The wire feeder of a welding head needs a drive roller for steel wire of 1.0 mm.

It sits on an insulating bush, to which it is glued: 5 mm long, 11.9 mm in diameter, with a flat 4.95 mm from the axis. The motor turns it at 30 rpm with 0.45 N m. The wire's centre must run 9.8 mm from the axis, which gives 1.85 m/min.

On the far side of the wire, a plain ball bearing, 4 mm wide, presses with about 90 N. It must press on the wire and never on the roller. The roller has to pull with 45 N on clean, dry wire, at a friction of about 0.18, and must not wear quickly. One per head, 120 a year.

On a plain rim, 90 N at a friction of 0.18 pulls with only 16 N. A vee wedges the wire: with 40 degrees between its flanks, the normal forces add up to 90 / sin 20° = 263 N, and the pull becomes 47 N.

The groove is 1 mm deep with a 0.5 mm floor. The wire rests on the flanks, clear of the floor, with its centre 9.8 mm from the axis. In a 20 mm roller it stands 0.3 mm proud, so the bearing can't reach the rim.

The width is 5 mm, the same as the bush. The bore is 12 mm with a flat at 5 mm, which leaves room for glue; the flat carries the torque as well. Between bore and groove 3 mm of steel remain.

The roller is turned from O1 tool steel and hardened, since the flanks rub on steel wire all day.

CAD program (OpenSCAD, mm):

```openscad
// Feed roller. Its vee wedges the wire, and so pulls with about 50 N.

$fn = 96;

FEED_ROLLER_D = 20;
FEED_ROLLER_W = 5;
FEED_GROOVE = [0.5, 1, 40];  // root, depth and angle of the vee; 1.0 mm wire stands 0.3 proud
FEED_ROLLER_BORE = [12, 5];
lead = 0.3;

// A D-shaped shaft section with its flat toward +x.
module flatted(d, flat) {
    intersection() {
        circle(d = d);
        translate([-d, -d]) square([d + flat, 2 * d]);
    }
}

module feed_roller_outline() {
    root = FEED_GROOVE[0];
    depth = FEED_GROOVE[1];
    angle = FEED_GROOVE[2];
    mouth = root / 2 + depth * tan(angle / 2);
    r = FEED_ROLLER_D / 2;
    floor_r = r - depth;
    end = FEED_ROLLER_W / 2;

    polygon([
        [0, -end],
        [r - lead, -end],
        [r, -end + lead],
        [r, -mouth],
        [floor_r, -root / 2],
        [floor_r, root / 2],
        [r, mouth],
        [r, end - lead],
        [r - lead, end],
        [0, end]
    ]);
}

difference() {
    rotate_extrude() feed_roller_outline();
    linear_extrude(2 * FEED_ROLLER_W, center = true)
        flatted(FEED_ROLLER_BORE[0], FEED_ROLLER_BORE[1]);
}
```
